A sprung lid keeps a drone's parachute in its canister until a small servo lets it go; this part is the hook that holds the lid. It turns on a 3 mm pin, the datum. The lid carries a ball bearing, 9 mm across, with its centre 13 mm above the pin and 1 mm outward, in a fork 4.4 mm wide. The spring pulls the lid up with 103 N. The servo's link acts on a 2 mm pin 14 mm outward and 3 mm below the datum. For work on the ground a 3 mm safety pin must block the hook, 7 mm outward and 1.5 mm up. It may wait years and must then open at the first pull; the servo can give about 0.2 N m at the hook. 60 a year.

It must hold by itself and yet open easily. Because the bearing stands 1 mm outside the pivot, the lid's 103 N turns the hook shut with 0.1 N m, half of what the servo can give. Rolling contact keeps friction small.

I mill it as a flat profile from 3 mm aluminium 6061, which leaves 0.7 mm on each side in the fork. The hook's face lies 17.6 mm above the pivot, 0.1 mm over the bearing, and reaches 2 mm past the bearing's top.

The shank stands outside the bearing and is about 4.4 mm wide at its weakest. There 103 N on a 6.8 mm lever gives 72 MPa of bending and 8 of tension; the alloy yields near 275.

Pivot and safety holes are 3.1 mm, so their pins run free. The tail's hole is 2 mm, and the link's pin is pressed in.

The model, in FreeCAD:

```python
"""Latch, drawn flat: the pivot is the origin, x points outward and y up. The paired places below count from the canister's axis and foot."""

import math

import FreeCAD as App
import Part
from FreeCAD import Vector

Z = Vector(0, 0, 1)
ORIGIN = (0, 0, 0)
LATCH_AT, LATCH_TAIL, LATCH_Y = (54, 117), (68, 114), (-12, -9)
CATCH_AT, ROLLER = (LATCH_AT[0] + 1, 130), (4, 9, 4)  # a 684 bearing; it stands outside the latch's pivot, so that the spring draws the hook shut
SAFETY_AT = (61, 118.5)


def outline(points, z):
    """A face through the corners (u, v) or (u, v, radius)."""
    corners = [Vector(p[0], p[1], z) for p in points]
    arcs, ends = [], []
    for i, p in enumerate(points):
        corner = corners[i]
        if len(p) < 3:
            arcs.append(None)
            ends.append((corner, corner))
            continue
        r = p[2]
        back = (corners[i - 1] - corner).normalize()
        ahead = (corners[(i + 1) % len(corners)] - corner).normalize()
        half = back.getAngle(ahead) / 2
        reach = r / math.tan(half)
        start, end = corner + back * reach, corner + ahead * reach
        middle = corner + (back + ahead).normalize() * (r / math.sin(half) - r)
        arcs.append(Part.Arc(start, middle, end).toShape())
        ends.append((start, end))
    edges = []
    for i, arc in enumerate(arcs):
        if arc:
            edges.append(arc)
        edges.append(Part.LineSegment(ends[i][1], ends[(i + 1) % len(ends)][0]).toShape())
    return Part.Face(Part.Wire(edges))


def upright(points, z0, z1):
    """An outline in x, y, from z0 to z1."""
    return outline(points, z0).extrude(Z * (z1 - z0))


def holes(shape, points, way, d, depth):
    return shape.cut([Part.makeCylinder(d / 2, depth, Vector(*p), way) for p in points])


tail, catch, safety = [(x - LATCH_AT[0], z - LATCH_AT[1]) for x, z in (LATCH_TAIL, CATCH_AT, SAFETY_AT)]
throat, hook = [v + ROLLER[1] / 2 + 0.1 for v in catch]
nose = catch[0] - 2
latch = upright([(-3.8, -3.8, 3), (tail[0] + 3, tail[1] - 3, 2.5), (tail[0] + 3, tail[1] + 3, 2.5), (throat + 5, 4, 4), (throat + 4, hook + 4.5, 4), (nose - 1, hook + 4.5, 2), (nose - 1, hook + 1), (nose, hook),
                 (throat, hook, 3), (throat, 6, 3), (-3.8, 3.5, 3)], 0, LATCH_Y[1] - LATCH_Y[0])
latch = holes(latch, [ORIGIN, (*safety, 0)], Z, 3.1, 3)
latch = holes(latch, [(*tail, 0)], Z, 2, 3)

result = latch
Part.show(result)
```
